This pinion drives a van door along a greased steel rack: module 3, 20 degrees, 15 wide, tips rounded R1. Its axis is 30 above the rack's reference line, and one turn must move the rack 179 mm. It takes 14 N m at every closing, on the same teeth, up to 800,000 times, and should run quietly. It is overhung, so load skews it by about a degree onto the teeth's rear ends.

Datum is the rear face of the rack guide's front lip. The guide's back wall starts 15.5 behind it and reaches to 27.5 below the axis. A steel hub enters from the rear: seat 18.08 across, from 3 to 14 mm; flange 38 across behind that. Three 5 mm dowels on a 14 mm radius stand 6 mm forward of the flange. A 20 mm washer sits on the hub's front end. We make 3,000 a year.

179 mm a turn at module 3 means 19 teeth. Their pitch radius is 28.5, where 14 N m makes 491 N, and the 30 mm axis height calls for a shift of half a module. Steel on steel would be loud. Unfilled nylon holds 30 to 40 MPa damp, and a 10 mm face sees 491 / (10 × 3) × 3.9 × 0.84 = 54 MPa, so it is moulded in PA6 with 30% glass. That should stand about 60; a life test must confirm it. Full-round roots keep the stress down.

The teeth thin towards the rear by 0.17 a flank, in two drafts, to answer the skew. Behind them a 52 mm boss clears the guide's back wall by 1.5.

The back is cored to a 3 mm web, with a hole under each tooth, so walls stay even. The hub's bore is reamed, and the dowel holes are drilled 5.05 wide and 7 deep. A 2 mm recess in front takes the washer.

CAD program (FreeCAD, mm):

```python
"""Pinion. z = 0 is its front face, 1 mm behind the brief's datum; Z points to the rear."""

import FreeCAD as App
import Part
from FreeCAD import Vector
from math import acos, cos, degrees, pi, radians, sin, tan

PINION_M, PINION_TEETH, PINION_SHIFT, PINION_BACKLASH, PRESSURE_ANGLE = 3, 19, 0.5, 0.3, 20
TIP_ROUND, ROOT_ROUND = 0.45, 1.2  # their heights; each root is one full round from flank to flank
CROWN_AT, FRONT_DRAFT, REAR_DRAFT = 7, 0.75, 1.5
PINION_FACE = 10
PINION_W = 16
PINION_BOSS_D = 52
RECESS_D = 20.4
RECESS_DEPTH = 2
PINION_EDGE = 0.5
PINION_WEB, CORE_D, CORE_PINS_R, CORE_SLOT_ANGLE, CORE_FLOOR_R = 3, 4, 21, 65, 1
HUB_D = 18
FLANGE_POCKET_D, FLANGE_POCKET_DEPTH = 47.5, 3  # the hub's flange is sunk into the pinion's back
DRIVE_PINS = 3
DRIVE_PIN_R = 14
DRIVE_HOLE_D = 5.05
DRIVE_HOLE_DEPTH = 7
LEAD_IN = 0.3
DRAFT = 1
FLANGE_POCKET_FLOOR = PINION_W - FLANGE_POCKET_DEPTH


def polar(radius, angle, centre=Vector(0, 0, 0)):
    return centre + Vector(radius * cos(radians(angle)), radius * sin(radians(angle)), 0)


def arc(start, middle, end):
    return Part.Arc(start, middle, end).toShape()


def gear(module, teeth, backlash, shift):
    """Involute teeth with round tips and roots, 2.25 modules deep, the first on +X.

    Gives the edges of the outline, counterclockwise.
    """
    pitch = module * teeth / 2
    base, tip, root = pitch * cos(radians(PRESSURE_ANGLE)), pitch + module * (1 + shift), pitch - module * (1.25 - shift)
    thickness = module * (pi / 2 + 2 * shift * tan(radians(PRESSURE_ANGLE))) - backlash

    def involute(r):
        return tan(acos(base / r)) - acos(base / r)

    def half(r):
        return degrees(thickness / 2 / pitch + involute(pitch) - involute(r))

    foot, crest = root + ROOT_ROUND, tip - TIP_ROUND
    flank = (foot, (foot + crest) / 2, crest)
    edges = []
    for k in range(teeth):
        middle, step = 360 * k / teeth, 360 / teeth
        edges.append(arc(*[polar(r, middle - half(r)) for r in flank]))
        edges.append(arc(polar(crest, middle - half(crest)), polar(tip, middle), polar(crest, middle + half(crest))))
        edges.append(arc(*[polar(r, middle + half(r)) for r in reversed(flank)]))
        edges.append(arc(polar(foot, middle + half(foot)), polar(root, middle + step / 2), polar(foot, middle + step - half(foot))))
    return edges


def drafted(edges, height, angle):
    """A counterclockwise outline of arcs, raised by height and drawn in by the draft."""
    inset, rise = height * tan(radians(angle)), Vector(0, 0, height)

    def inward(edge, parameter):
        tangent = edge.tangentAt(parameter)
        return Vector(-tangent.y, tangent.x, 0)

    corners, middles = [], []
    for before, edge in zip(edges[-1:] + edges[:-1], edges):
        first, last = edge.FirstParameter, edge.LastParameter
        a, b = inward(before, before.LastParameter), inward(edge, first)
        corners.append(edge.valueAt(first) + rise + (a + b) * (inset / (1 + a.dot(b))))
        halfway = (first + last) / 2
        middles.append(edge.valueAt(halfway) + rise + inward(edge, halfway) * inset)
    return [arc(*points) for points in zip(corners, middles, corners[1:] + corners[:1])]


DRIVE_PINS_AT = [polar(DRIVE_PIN_R, 360 * k / DRIVE_PINS) for k in range(DRIVE_PINS)]


def core_slot(radius, z):
    """The outline of one curved slot, as wide as two radii."""
    centre = Vector(0, 0, z)
    middle = 180 / DRIVE_PINS
    start, end = middle - CORE_SLOT_ANGLE / 2, middle + CORE_SLOT_ANGLE / 2
    outer, inner = DRIVE_PIN_R + radius, DRIVE_PIN_R - radius
    return Part.Wire([
        arc(polar(outer, start, centre), polar(outer, middle, centre), polar(outer, end, centre)),
        arc(polar(outer, end, centre), polar(radius, end + 90, polar(DRIVE_PIN_R, end, centre)), polar(inner, end, centre)),
        arc(polar(inner, end, centre), polar(inner, middle, centre), polar(inner, start, centre)),
        arc(polar(inner, start, centre), polar(radius, start - 90, polar(DRIVE_PIN_R, start, centre)), polar(outer, start, centre)),
    ])


def pinion_pockets():
    """What the mould's core takes out of the pinion's back, down to the web."""
    height = FLANGE_POCKET_FLOOR - PINION_WEB
    top = CORE_D / 2
    bottom = top - height * tan(radians(DRAFT))

    def round_floor(shape):
        return shape.makeFillet(CORE_FLOOR_R, [e for e in shape.Edges if e.CenterOfMass.z < PINION_WEB + 0.01])

    pin = round_floor(Part.makeCone(bottom, top, height, Vector(0, 0, PINION_WEB)))
    slot = round_floor(Part.makeLoft([core_slot(bottom, PINION_WEB), core_slot(top, FLANGE_POCKET_FLOOR)], True, True))
    pockets = [pin.translated(polar(CORE_PINS_R, 360 * k / PINION_TEETH)) for k in range(PINION_TEETH)]
    pockets += [pin.translated(at) for at in DRIVE_PINS_AT]  # drilled out for the dowels
    pockets += [slot.rotated(Vector(0, 0, 0), Vector(0, 0, 1), 360 * k / DRIVE_PINS) for k in range(DRIVE_PINS)]
    return pockets


def countersunk_hole(radius, edge, depth):
    """A hole down from the floor of the flange's pocket, with a 45 degree edge."""
    hole = Part.makeCylinder(radius, depth, Vector(0, 0, FLANGE_POCKET_FLOOR - depth))
    return hole.fuse(Part.makeCone(radius, radius + edge, edge, Vector(0, 0, FLANGE_POCKET_FLOOR - edge)))


def pinion_moulding():
    """The pinion before the dowels' holes are drilled."""
    boss, pocket, seat, floor, lean = PINION_BOSS_D / 2, FLANGE_POCKET_D / 2, HUB_D / 2, FLANGE_POCKET_FLOOR, tan(radians(DRAFT))

    front = gear(PINION_M, PINION_TEETH, PINION_BACKLASH, PINION_SHIFT)
    crown = drafted(front, CROWN_AT, FRONT_DRAFT)
    rear = drafted(crown, PINION_FACE - CROWN_AT, REAR_DRAFT)
    teeth = Part.makeLoft([Part.Wire(front), Part.Wire(crown), Part.Wire(rear)], True, True)

    boss_height = PINION_W - PINION_FACE
    back = Part.makeCone(boss, boss - lean * boss_height, boss_height, Vector(0, 0, PINION_FACE))
    back = back.cut(Part.makeCone(pocket, pocket + lean * FLANGE_POCKET_DEPTH, FLANGE_POCKET_DEPTH, Vector(0, 0, floor)))
    back = back.makeFillet(PINION_EDGE, [e for e in back.Edges
                                         if isinstance(e.Curve, Part.Circle) and e.CenterOfMass.z > PINION_FACE + 0.01])

    moulding = teeth.fuse(back)
    moulding = moulding.cut(Part.makeCylinder(RECESS_D / 2, RECESS_DEPTH))
    moulding = moulding.cut(pinion_pockets())
    return moulding.cut(countersunk_hole(seat, PINION_EDGE, floor))


drive_hole = countersunk_hole(DRIVE_HOLE_D / 2, LEAD_IN, DRIVE_HOLE_DEPTH)
point = 0.3 * DRIVE_HOLE_D  # the drill's point
drive_hole = drive_hole.fuse(Part.makeCone(0, DRIVE_HOLE_D / 2, point, Vector(0, 0, FLANGE_POCKET_FLOOR - DRIVE_HOLE_DEPTH - point)))

pinion = pinion_moulding().cut([drive_hole.translated(at) for at in DRIVE_PINS_AT])

result = pinion
Part.show(result)
```
